This part closes the underside of a small servo and takes the heads of the screws that clamp its whole case. Take the seam with the case above as height 0, in millimetres.

- The case there is 40.5 × 20.2 with a 1.1 wall. The cover must locate itself in it. The case's corners are filled round the screws, to a radius of 2, down to the seam. At x 10.1 a rib on each long side, 0.8 thick at its end, comes down to 0.4 above the seam.
- Four screws at (±17.5, ±7.5): shank 2 × 30, head Ø3.2 × 1.2. Their pilot holes run from 21.6 to 28.9 above the seam.
- A circuit board, 15.7 wide, has its underside at −0.6. Soldered parts and 1.4 wires hang below it. It needs support near x −13.5 and x 10.1.
- A soft lead grommet sits in the +x end wall, centred at −1.3. The opening for its neck is 5.6 wide at the bottom and 3.2 high, and the seam runs through it. Inside the wall the grommet has a flange 7.4 wide and 0.9 thick, from −2.9 up.
- Nothing may reach more than 8 below the seam.

The servo may stand on this face, so it should be flat. Dust and vibration; 100,000 a year.

A shallow tray in glass-filled nylon, PA6-GF30, moulded, is stiff enough to spread the screws' clamping.

It is 5.6 deep with a 1.2 floor, which leaves 3.8 under the board. The outline is inset 0.05 from the case, so that its edge doesn't stand proud, and the lower sides are bevelled.

The screw heads sit in corner recesses 1.3 deep. With 1.2 high heads they stay inside the base, and the 30 mm shanks then reach 25.7 above the seam, which is 4.1 into the pilots. Posts of 2 mm radius carry the clamping straight up to the seam.

Lips 0.8 high enter the case with 0.05 play and a tapered lead-in. Two pairs of ledges end 0.2 under the board, so that they support it without bending it. The end wall has the lower part of the grommet's notch.

The part is fed through a pin gate in the middle of the base. A 0.3 deep dimple round the gate keeps its pip from making the servo rock. The pip is only 0.1 high and ends 0.2 inside the base, which is the room for the tear left at the gate. A pip as high as the dimple is deep would end level with the base, and any tear would stand proud.

The model, in FreeCAD:

```python
"""Bottom cover. Heights count from its base, so the seam with the case lies at 5.6."""

import FreeCAD as App
import Part
from FreeCAD import Vector
from math import radians, tan

BODY_L, BODY_W, BODY_R = 40.5, 20.2, 0.5  # at the lower seam; fits the standard-servo cut-out, 41 x 20.7
DRAFT = 0.5
LOWER_SEAM = 5.6
WALL, LID_WALL, FLOOR, ROOT_R = 1.1, 1, 1.2, 0.3
SCREW_X, SCREW_Y = 17.5, 7.5
SCREW_CLEAR = 2.2
POST_R = 2
LIP_T, LIP_H, LIP_PLAY, LIP_LEAD_IN = 0.8, 0.8, 0.05, 30
RIB = 0.8
COVER_INSET, BEVEL_H, BEVEL_W = 0.05, 3.5, 1.2
RECESS_R, RECESS_H = 2.4, 1.3
DIMPLE_D, DIMPLE_H, GATE_D, PIP_H = 2.3, 0.3, 1, 0.1
LEDGE_XS, LEDGE_Y = (-13.5, 10.1), 7.2
LEAD_IN = 0.3
DECK_Z = 22.4
MOTOR_L = 16.6
BOARD_T = 0.8
BOARD_TOP = DECK_Z - MOTOR_L
BOARD_PLAY = 0.2
WIRE_D = 1.4
LEAD_Z = BOARD_TOP - BOARD_T - WIRE_D / 2
GROMMET_FLANGE = (7.4, 5, 1.2)
NOTCH_W = 5.6
NOTCH_H = 3.2
NOTCH_DRAFT = 5


def rectangle(length, width, z, radius=0, x=0, y=0):
    """Wire of a level rectangle centred on x, y, with rounded corners if a radius is given."""
    a, b = length / 2 - radius, width / 2 - radius
    centres = [Vector(x + i * a, y + j * b, z) for i, j in ((1, 1), (-1, 1), (-1, -1), (1, -1))]
    if not radius:
        return Part.makePolygon(centres + centres[:1])
    arcs = [Part.makeCircle(radius, c, Vector(0, 0, 1), 90 * i, 90 * i + 90) for i, c in enumerate(centres)]
    edges = []
    for i, arc in enumerate(arcs):
        following = arcs[(i + 1) % 4]
        edges += [arc, Part.makeLine(arc.Vertexes[-1].Point, following.Vertexes[0].Point)]
    return Part.Wire(edges)


def drafted_block(length, width, z, height, taper, radius=0, x=0, y=0):
    """Upright block that narrows upward by the taper angle on all sides."""
    less = height * tan(radians(taper))
    return Part.makeLoft([
        rectangle(length, width, z, radius, x, y),
        rectangle(length - 2 * less, width - 2 * less, z + height, radius - less if radius else 0, x, y),
    ], True, True)


def case_size(z, inset=0):
    """Length and width of the drafted case at height z, less an inset all round."""
    less = 2 * ((z - LOWER_SEAM) * tan(radians(DRAFT)) + inset)
    return BODY_L - less, BODY_W - less


def corners(z, radius, height, taper=0):
    """Four blocks that fill the case's corners and are rounded about the screws."""
    return [
        drafted_block(6 * radius, 6 * radius, z, height, taper, radius,
                      i * (SCREW_X + 2 * radius), j * (SCREW_Y + 2 * radius))
        for i in (-1, 1) for j in (-1, 1)
    ]


def rebate(seam, wall):
    """The room that the next shell's wall takes above a seam, round the lips."""
    frame = Part.makeBox(BODY_L, BODY_W, LIP_H, Vector(-BODY_L / 2, -BODY_W / 2, seam))
    lead_z = seam + LIP_H - LEAD_IN
    return frame.cut([
        drafted_block(*case_size(seam, wall + LIP_PLAY), seam, LIP_H - LEAD_IN, DRAFT),
        drafted_block(*case_size(lead_z, wall + LIP_PLAY), lead_z, LEAD_IN, LIP_LEAD_IN),
    ])


def notch(x):
    """Face of the grommet's notch in the end wall, wider toward the seam."""
    slope = tan(radians(NOTCH_DRAFT))
    low, high, half = LEAD_Z - NOTCH_H / 2, LEAD_Z + NOTCH_H / 2, NOTCH_W / 2
    side = [(half, low), (half + (LOWER_SEAM - low) * slope, LOWER_SEAM), (half + (2 * LOWER_SEAM - low - high) * slope, high)]
    points = [Vector(x, y, z) for y, z in side + [(-y, z) for y, z in reversed(side)]]
    return Part.Face(Part.makePolygon(points + points[:1]))


def make_bottom_cover():
    lean = (LOWER_SEAM - BEVEL_H) * tan(radians(1))
    cover = Part.makeLoft([
        rectangle(*case_size(LOWER_SEAM, inset), z, BODY_R)
        for z, inset in ((0, COVER_INSET + BEVEL_W), (BEVEL_H, COVER_INSET + lean), (LOWER_SEAM, COVER_INSET))
    ], True, True)

    # inside, with screw posts and two pairs of ledges under the board
    inside = Part.makeLoft([
        rectangle(*case_size(LOWER_SEAM, inset), z)
        for z, inset in ((FLOOR, WALL + BEVEL_W * (1 - FLOOR / BEVEL_H)), (BEVEL_H, WALL + lean), (LOWER_SEAM, WALL))
    ], True, True)
    flange_w = GROMMET_FLANGE[0] + 0.4
    inside = inside.fuse(Part.makeBox(WALL, flange_w, LOWER_SEAM,
                                      Vector(BODY_L / 2 - 2 * WALL, -flange_w / 2, LEAD_Z - NOTCH_H / 2)))
    inside = inside.cut(corners(FLOOR, POST_R, LOWER_SEAM, DRAFT))
    inside = inside.cut(corners(FLOOR, RECESS_R + RIB, RECESS_H))
    ledge_h = BOARD_TOP - BOARD_T - BOARD_PLAY - FLOOR
    inside = inside.cut([
        drafted_block(LID_WALL, 3, FLOOR, ledge_h, DRAFT, x=x, y=s * (LEDGE_Y + 1.5))
        for x in LEDGE_XS for s in (1, -1)
    ])
    cover = cover.cut(inside)

    # lips that locate it in the case above
    lip_end, lip_y = SCREW_X - POST_R - ROOT_R, BODY_W / 2 - WALL - LIP_T / 2 + LIP_PLAY
    room = rebate(LOWER_SEAM, WALL)
    lips = []
    for start, end in ((-lip_end, LEDGE_XS[0] + 3), (LEDGE_XS[1] + 1, lip_end)):
        for s in (1, -1):
            lip = drafted_block(end - start, LIP_T + 0.2, FLOOR, LOWER_SEAM + LIP_H - FLOOR, DRAFT,
                                x=(start + end) / 2, y=s * lip_y)
            lips.append(lip.cut(room))
    cover = cover.fuse(lips).removeSplitter()
    cover = cover.cut(notch(BODY_L / 2).extrude(Vector(-2 * WALL, 0, 0)))

    # corner recesses for the screw heads
    cover = cover.cut(corners(0, RECESS_R, RECESS_H, 2))
    cover = cover.cut([
        Part.makeCylinder(SCREW_CLEAR / 2, LOWER_SEAM, Vector(i * SCREW_X, j * SCREW_Y, 0))
        for i in (-1, 1) for j in (-1, 1)
    ])

    # dimple round the gate's pip, which ends inside the base to leave room for the tear
    cover = cover.cut(Part.makeCone(DIMPLE_D / 2, DIMPLE_D / 2 - 0.05, DIMPLE_H))
    pip = Part.makeCone(GATE_D / 2, GATE_D / 2 + 0.1, PIP_H, Vector(0, 0, DIMPLE_H - PIP_H))
    return cover.fuse(pip).removeSplitter()


result = make_bottom_cover()
Part.show(result)
```
